Sheet for the stator stack of a six-pole servo motor: 216,000 a year, for 1,200 stacks 90 mm long.

- Housing bore: 60 mm; the stack is glued in.
- Rotor: 31 mm diameter, turning at up to 6000 rpm, so the field alternates at 300 Hz.
- Winding: nine coils of forty 0.67 mm wires. Each spans three slots and fills one slot at each side, so there are 18 slots. Wires go in from the bore. Each slot also takes a 0.2 mm paper liner and a 0.5 mm wedge.
- Successive sheets are turned slightly, by one slot pitch over the stack, to reduce cogging.
- Jigs must find the axis of one phase, which lies on a tooth, from outside the stack.
- Peak torque 9 N m; winding near 130 °C.

At 300 Hz iron loss matters, so the sheet is 0.5 mm M400-50A, bought annealed and coated with bonding varnish. The volume pays for a progressive die, and baking joins the stack without rivets or welds that would bridge the sheets.

- The outside is 59.9 mm, for a 0.05 mm glue line. The 32 mm bore leaves 0.5 mm to the rotor.
- Teeth are parallel and 3 mm wide, so their flux density stays even. The yoke behind the slots is 3.95 mm.
- Each slot has about 40 mm². Forty wires hold 14.1 mm² of copper, which leaves room for enamel, liner and hand winding.
- The mouth is 1.8 mm wide, enough for single 0.67 mm wires. Sloping shoulders hold the wedge.
- Slot floors have 1.5 mm corners, so the liner can follow them.
- A notch of 1 mm radius marks the phase axis. It sits behind a tooth, where the iron is deepest.

The part in FreeCAD (millimetres):

```python
"""Stator lamination."""

import FreeCAD as App
import Part
from FreeCAD import Vector
from math import cos, radians, sin, tan

STATOR_BORE = 60
SHEET = 0.5
STATOR_D, STATOR_ID, SLOTS = STATOR_BORE - 0.1, 32, 18  # leaves a glue line of 0.05
SLOT_ANGLE = 360 / SLOTS
TOOTH_W, SLOT_MOUTH, SLOT_TIP, SLOT_SHOULDER, SLOT_FLOOR, SLOT_R = 3, 1.8, 16.6, 17.3, 26, 1.5
NOTCH_D, NOTCH_ANGLE = 2, 2 * SLOT_ANGLE  # in the rim, on the axis of phase U; the stacking and gluing jigs key into it


def polar(r, angle):
    return r * cos(radians(angle)), r * sin(radians(angle))


def slot_side(u):
    """Half the slot's width at u from the axis, between parallel teeth."""
    half = radians(SLOT_ANGLE / 2)
    return u * tan(half) - TOOTH_W / 2 / cos(half)


SLOT_HALF = [
    (STATOR_ID / 2 - 1, SLOT_MOUTH / 2), (SLOT_TIP, SLOT_MOUTH / 2),
    (SLOT_SHOULDER, slot_side(SLOT_SHOULDER)), (SLOT_FLOOR, slot_side(SLOT_FLOOR)),
]


def mirrored(half):
    """The corners of an outline that is symmetric about x."""
    return [(u, -w) for u, w in half] + half[::-1]


def about_x(half, floor_r):
    """That outline, as thick as the sheet, with its outer corners rounded."""
    points = [Vector(u, w, 0) for u, w in mirrored(half)]
    outline = Part.Face(Part.makePolygon(points + points[:1]))
    solid = outline.extrude(Vector(0, 0, SHEET))
    floor_u = half[-1][0]
    corners = [
        e for e in solid.Edges
        if abs(e.CenterOfMass.x - floor_u) < 1e-4 and abs(e.CenterOfMass.z - SHEET / 2) < 1e-4
    ]
    return solid.makeFillet(floor_r, corners)


slot = about_x(SLOT_HALF, SLOT_R)
slots = [
    slot.rotated(Vector(0, 0, 0), Vector(0, 0, 1), (i + 0.5) * SLOT_ANGLE)
    for i in range(SLOTS)
]
notch = Part.makeCylinder(NOTCH_D / 2, SHEET, Vector(*polar(STATOR_D / 2, NOTCH_ANGLE), 0))

sheet = Part.makeCylinder(STATOR_D / 2, SHEET)
sheet = sheet.cut(Part.makeCylinder(STATOR_ID / 2, SHEET))
sheet = sheet.cut(slots + [notch])

result = sheet.removeSplitter()
Part.show(result)
```
